An action camera in its waterproof case, about 0.2 kg, hangs under a drone's belly. It has to come off by hand without tools, and tilt from straight ahead to straight down with a positive stop at both ends. This part joins case and belly.

On the belly is a channel, open toward the nose: 28.4 mm wide, 4.9 mm deep and 40 mm long. Its lips leave a 20 mm gap below. A 3 mm wall closes its back, with a window 12.6 mm wide and as deep as the channel.

The tilt axis runs crosswise, 42 mm below the channel's roof and midway along it. The case has two 3 mm fingers, centred 3.1 mm either side of the middle and rounded to 7.5 mm. Its flat top lies 11 mm from the axis. An M5 thumb screw goes through, into a nut 8 mm across flats. It works in salt water. We need 40 a year.

Foot, spring latch, fork and stops in one piece, forty times a year: that suits sintered PA12, which needs no tool, bends well and doesn't corrode.

The foot is 28 x 40 x 4.5 mm and slides in with 0.2 mm of play on each side. A tongue 12 mm wide, 25 mm long and 1.6 mm thick runs through the window and hooks behind the back wall. About 5 N on its end lifts the hook's 1.4 mm clear, at some 24 MPa at the root. The part is built lying on its side, so the tongue bends along the layers and not across them.

Below, three fingers make a fork 15.4 mm wide, which passes the 20 mm gap. The slots are 3.4 mm for the case's 3 mm fingers. The middle finger has two flats, each 11 mm from the axis and at right angles to each other. The case's top meets one when it looks ahead and the other when it looks down. A hexagonal pocket holds the nut.

CAD program (FreeCAD, mm):

```python
"""Camera bracket. About the tilt axis. The middle finger has a stop for looking ahead and one for looking down."""

import math

import FreeCAD as App
import Part
from FreeCAD import Vector

PRINT_PLAY = 0.3
FOOT = (28, 40, 4.5)
FOOT_PLAY = 0.2
SHOE_WALL = 3
LATCH = (12, 25, 1.6)
LATCH_ROOT = -9
LATCH_CATCH = 1.2
LATCH_RAMP = 5
FINGER_T = 3
FINGER_GAP = 3.2
FINGER_R = 7.5
TILT_DROP = 42
CASE_DROP = 11
ALONG_X = Vector(1, 0, 0)
FINGER_PITCH = FINGER_T + FINGER_GAP
FORK_W = 2 * FINGER_PITCH + FINGER_T
NUT_BOSS, FINGER_PLAY = 4.7, 0.2
FOOT_Z = TILT_DROP - FOOT_PLAY - FOOT[2]


def polygon(points, x=0):
    """Closed wire through (y, z) points, square to the tilt axis at x."""
    corners = [Vector(x, y, z) for y, z in points]
    return Part.makePolygon(corners + corners[:1])


tip, catch = LATCH_ROOT - LATCH[1], -FOOT[1] / 2 - SHOE_WALL - PRINT_PLAY

foot = Part.makeBox(*FOOT, Vector(-FOOT[0] / 2, -FOOT[1] / 2, FOOT_Z))
foot = foot.makeChamfer(1.5, [e for e in foot.Edges if e.BoundBox.ZLength > FOOT[2] / 2])
slot_w = LATCH[0] + 2
foot = foot.cut(Part.makeBox(slot_w, FOOT[1], FOOT[2], Vector(-slot_w / 2, LATCH_ROOT - FOOT[1], FOOT_Z)))

latch = Part.Face(polygon([
    (LATCH_ROOT, FOOT_Z), (LATCH_ROOT, FOOT_Z + LATCH[2]), (tip, FOOT_Z + LATCH[2]), (tip, FOOT_Z), (catch - LATCH_RAMP, FOOT_Z),
    (catch, FOOT_Z - FOOT_PLAY - LATCH_CATCH), (catch, FOOT_Z)], -LATCH[0] / 2)).extrude(ALONG_X * LATCH[0])

x = -FORK_W / 2
arc = Part.Arc(Vector(x, -FINGER_R, 0), Vector(x, 0, -FINGER_R), Vector(x, FINGER_R, 0)).toShape()
sides = Part.makePolygon([Vector(x, FINGER_R, 0), Vector(x, FINGER_R, FOOT_Z), Vector(x, -FINGER_R, FOOT_Z), Vector(x, -FINGER_R, 0)])
fork = Part.Face(Part.Wire([arc] + sides.Edges)).extrude(ALONG_X * FORK_W)
gap_w = FINGER_T + 2 * FINGER_PLAY
for gap_x in (-FINGER_PITCH / 2, FINGER_PITCH / 2):
    fork = fork.cut(Part.makeBox(gap_w, 4 * FINGER_R, 3 * FINGER_R, Vector(gap_x - gap_w / 2, -2 * FINGER_R, -1.5 * FINGER_R)))

stop_w = 2 * (FINGER_GAP / 2 - FINGER_PLAY)
stops = Part.Face(polygon([
    (0, 0), (CASE_DROP - 2, -CASE_DROP), (CASE_DROP + 2, -CASE_DROP), (CASE_DROP + 2, 0), (0, 3 * FINGER_R),
    (-CASE_DROP, CASE_DROP + 2), (-CASE_DROP, CASE_DROP - 2)], -stop_w / 2)).extrude(ALONG_X * stop_w)

boss = Part.makeCylinder(FINGER_R - 0.5, NUT_BOSS, Vector(-FORK_W / 2, 0, 0), -ALONG_X)
nut_r = 4.15 / math.cos(math.pi / 6)
nut = Part.Face(polygon([
    (nut_r * math.cos(i * math.pi / 3), nut_r * math.sin(i * math.pi / 3)) for i in range(6)],
    -FORK_W / 2)).extrude(ALONG_X * -NUT_BOSS)
boss = boss.cut(nut)

bracket = foot.multiFuse([latch, fork, stops, boss]).removeSplitter()
bracket = bracket.cut(Part.makeCylinder(2.7, 2 * FORK_W, Vector(-FORK_W, 0, 0), ALONG_X))

result = bracket.removeSplitter()
Part.show(result)
```
